Without a strap, a skate buckle's lever must stay shut, open with at most 5 N at its tip, 65.5 mm from the hinge axis, and then swing free; this piece sees to that, outdoors, 100,000 a year. It lies on a floor 8 mm under the axis, flat to 9 mm forward and then curving down at 70 mm radius, and from the point below the axis there are lug backs 4.9 mm behind, a tail of the floor 20.5 mm wide that runs on between them to 7 mm behind, a 5.4 mm wide tab with its edge 3.6 mm behind and its underside 0.75 mm down, a window from there to 1.2 mm behind, a 7.6 mm screw head 13.6 mm forward, and two ribs 0.6 mm high, 8.1 mm off centre, from 15 mm forward; the cuff is at least 2.7 mm down. Two cams on the lever, of 0.8 mm radius, reaching 5.8 mm from the axis, stand 8 degrees behind straight down when shut and swing forward, with a 10 mm strap between them. When the lever is open, at 195 degrees, its back, arched at 62 mm radius, comes down to 1 mm above the floor 7.2 mm behind.

The cams need something that gives and comes back, so I make a leaf of moulded acetal, 1.3 mm thick. It bridges about 21 mm, from a heel on the floor to two feet on the ribs, with 0.85 mm of air beneath.

Under each cam is a land. The cam's tip passes 2.2 mm above the floor and the crest stands at 2.9 mm, so the leaf bends about 0.7 mm. The 50 degree ramp holds the lever shut; the long slope in front of the crest lets it run free. The lands start 5.8 mm off centre, which leaves the strap its path.

A tongue with a 0.5 mm barb and a 25 degree lead-in snaps under the tab. Two ears butt against the lugs' backs and take the cams' forward drag. Tongue and ears end 2.2 mm under the floor, clear of the cuff. A scallop of 5.2 mm radius clears the screw head. The notch over the barb is open, so the mould needs no slide. The opening force is still to be tested.

The part in OpenSCAD (millimetres):

```openscad
// Spring pad.

$fn = 96;

BOSS_R = 4.9;
ARCH_R = 62;
ARCH_RISE = 18;
T = 1.5;
BEND_R = 1.5 * T;
PIVOT_H = 8;
BASE_TILT = 14;
FLAT_X = 9;
CUFF_R = 70;
LUG_Y = 12.6;
LUG_R = 4.3;
LUG_BACK = 6;
FLOOR_Y = LUG_Y - BEND_R - 0.1;  // half the width of the base's tail
TAIL_R = 1;
HOLE_AT = 4.6;
RIB_Y = 8.1;
RIB_H = 0.6;
TAB_TIP = -3.6;
TAB_H = 0.75;
PAD_X = -7.2;
PAD_END = 16.8;
PAD_W = 25;
PAD_R = 2.2;
LEAF = 1.3;
LEAF_GAP = 0.85;
LEAF_W = 21.4;
HEEL_X = -6;
HEEL_GAP = 0.2;
FOOT_L = 1;
FOOT_W = 1.4;
FOOT_AT = 6.8;
LAND_Y = 5.8;
LAND_FROM = -0.7;
LAND_TO = 6;
LAND_H = 0.78;
LAND_RAMP = 50;
LAND_R = 0.4;
SCALLOP_R = 5.2;
GROOVE_X = 3.4;
GROOVE_R = 4.5;
GROOVE_DEEP = 0.15;
CUTOUT_W = 7;
CUTOUT_X = 0;
TONGUE_W = 5.4;
TONGUE = 0.9;
PLAY = 0.1;
BARB = 0.5;
BARB_LEAD = 25;
ROOT_R = 0.3;
TOE_X = TAB_TIP - BARB;
TOE_Z = TAB_H - T - PLAY / 2;
TOE_END = TOE_Z - PLAY - (BARB + PLAY) / tan(BARB_LEAD);
OPEN = 195;  // degrees from shut to fully open
eps = 0.01;

// The point r from centre in a side view, angle degrees from straight up toward the nose.
function polar(r, angle, centre = [0, 0]) = centre + r * [sin(angle), cos(angle)];

// centre of the opened lever's arch, seen from the base
ARCH = polar(BOSS_R - ARCH_R, BASE_TILT - OPEN - ARCH_RISE, [0, PIVOT_H]);
CUFF = [FLAT_X, -CUFF_R];
LUG_X = -LUG_R / cos(LUG_BACK) - (PIVOT_H - BEND_R) * tan(LUG_BACK);

top = LEAF_GAP + LEAF;
front = TAB_TIP + PLAY;

// Degrees round the cuff for a distance along the base's arch.
function arch_angle(along) = along / CUFF_R * 180 / PI;

// The arc of radius r that rounds corner p between its neighbours a and b.
function fillet(a, p, b, r, steps = 16) =
    let (
        u = (a - p) / norm(a - p),
        v = (b - p) / norm(b - p),
        half = acos(u * v) / 2,
        inward = (u + v) / norm(u + v),
        across = (u - v) / norm(u - v),
        centre = p + inward * r / sin(half)
    )
    [for (i = [0 : steps])
        let (w = (90 - half) * (1 - 2 * i / steps))
        centre + r * (across * sin(w) - inward * cos(w))];

// Puts children on the plane that touches the base's floor so far along its arch.
module on_arch(along) {
    translate([CUFF[0], 0, CUFF[1]])
        rotate([0, arch_angle(along), 0])
            translate([0, 0, CUFF_R])
                children();
}

// Extrudes a side view to width w, centred on the pad.
module side_view(w) {
    rotate([90, 0, 0])
        linear_extrude(w, center = true)
            children();
}

// leaf: follows the floor, which is flat at the hinge and then curved to the cuff
module leaf() {
    polygon(concat(
        [[-30, LEAF_GAP], [FLAT_X, LEAF_GAP]],
        [for (a = [0.5 : 0.5 : 20]) polar(CUFF_R + LEAF_GAP, a, CUFF)],
        [for (a = [20 : -0.5 : 0.5]) polar(CUFF_R + top, a, CUFF)],
        [[FLAT_X, top], [-30, top]]
    ));
}

// it bends between two feet on the base's ribs and a heel, which slopes down under the opened lever's back
module feet() {
    on_arch(FOOT_AT)
        for (side = [1, -1])
            translate([-FOOT_L / 2, side * RIB_Y - FOOT_W / 2, RIB_H])
                cube([FOOT_L, FOOT_W, LEAF]);
}

module heel() {
    polygon([
        [PAD_X, 0],
        [HEEL_X, 0],
        [HEEL_X + HEEL_GAP, HEEL_GAP],
        [LAND_FROM, LEAF_GAP],
        [PAD_X, LEAF_GAP],
    ]);
}

// two ears hang beside the base's tail and take the cams' drag to the backs of the lugs
module ears() {
    for (side = [1, -1])
        translate([LUG_X - 2, side * (FLOOR_Y + PLAY + 2), TOE_END])
            linear_extrude(top - TOE_END)
                offset(r = TAIL_R + PLAY)
                    offset(delta = -TAIL_R - PLAY)
                        square(4, center = true);
}

module lever() {
    side_view(3 * PAD_W)
        translate(ARCH)
            circle(ARCH_R + PLAY, $fn = 720);
}

// plan, with a cutout for the tab and a scallop round the first screw
module outline(w) {
    offset(r = PAD_R)
        offset(delta = -PAD_R)
            difference() {
                translate([PAD_X, -w / 2])
                    square([PAD_END - PAD_X, w]);
                translate([2 * PAD_X - CUTOUT_X, -CUTOUT_W / 2])
                    square([2 * (CUTOUT_X - PAD_X), CUTOUT_W]);
                // scallop
                translate([polar(CUFF_R, arch_angle(HOLE_AT), CUFF)[0], 0])
                    hull()
                        for (x = [0, 20])
                            translate([x, 0])
                                circle(SCALLOP_R);
            }
}

module plan() {
    outline(LEAF_W);
    // the tail is as wide as the ears
    intersection() {
        outline(PAD_W);
        translate([PAD_X - 1, -PAD_W])
            square([LUG_X - PAD_X + 1, 2 * PAD_W]);
    }
}

module groove() {
    side_view(2 * LAND_Y)
        translate([GROOVE_X, top + GROOVE_R - GROOVE_DEEP])
            circle(GROOVE_R);
}

// lands: each cam rests against the steep ramp, and runs down the long one once it is over the crest
module land() {
    crest = [LAND_FROM + LAND_H / tan(LAND_RAMP), top + LAND_H];
    ramp_foot = [LAND_FROM, top];
    back = [LAND_FROM - 0.5, top];
    end = [LAND_TO, top];
    translate([0, -LAND_Y, 0])
        rotate([90, 0, 0])
            linear_extrude(LEAF_W / 2 - LAND_Y)
                polygon(concat(
                    fillet(end, crest, ramp_foot, LAND_R),
                    fillet(crest, ramp_foot, back, LAND_R),
                    [back, [LAND_FROM, top - 0.5], end]
                ));
}

// tongue that snaps under the tab; its lead-in ends level with the ears, short of the cuff
module hook() {
    shoulder = [CUTOUT_X - 1.2, LEAF_GAP + TONGUE];
    barb_root = [front, TOE_Z];
    toe_back = [front + TONGUE, TOE_END];
    root = [CUTOUT_X + eps, LEAF_GAP];
    side_view(TONGUE_W)
        polygon(concat(
            [
                [CUTOUT_X + eps, top],
                [CUTOUT_X - 0.4, top],
                shoulder,
            ],
            fillet(shoulder, [front, LEAF_GAP + TONGUE], barb_root, TONGUE + 0.4, 24),
            [
                barb_root,
                [TOE_X, TOE_Z],
                [TOE_X, TOE_Z - PLAY],
                [front, TOE_END],
                toe_back,
            ],
            fillet(toe_back, [front + TONGUE, LEAF_GAP], root, 0.4),
            [root]
        ));
}

// rounds the ends of the slots on both sides of the tongue
module root_fillets() {
    slot_w = (CUTOUT_W - TONGUE_W) / 2;
    for (side = [1, -1])
        translate([CUTOUT_X - ROOT_R, side * (TONGUE_W + slot_w * 2 + TONGUE_W) / 4, LEAF_GAP])
            linear_extrude(LEAF)
                difference() {
                    translate([0, -slot_w / 2 - eps])
                        square([ROOT_R + eps, slot_w + 2 * eps]);
                    hull()
                        for (y = [-1, 1])
                            translate([0, y * (slot_w / 2 - ROOT_R)])
                                circle(ROOT_R);
                }
}

module pad() {
    difference() {
        intersection() {
            difference() {
                union() {
                    side_view(2 * PAD_W) {
                        leaf();
                        heel();
                    }
                    feet();
                    ears();
                }
                lever();
            }
            linear_extrude(10, center = true)
                plan();
        }
        groove();
    }
    land();
    mirror([0, 1, 0])
        land();
    hook();
    root_fillets();
}

pad();
```
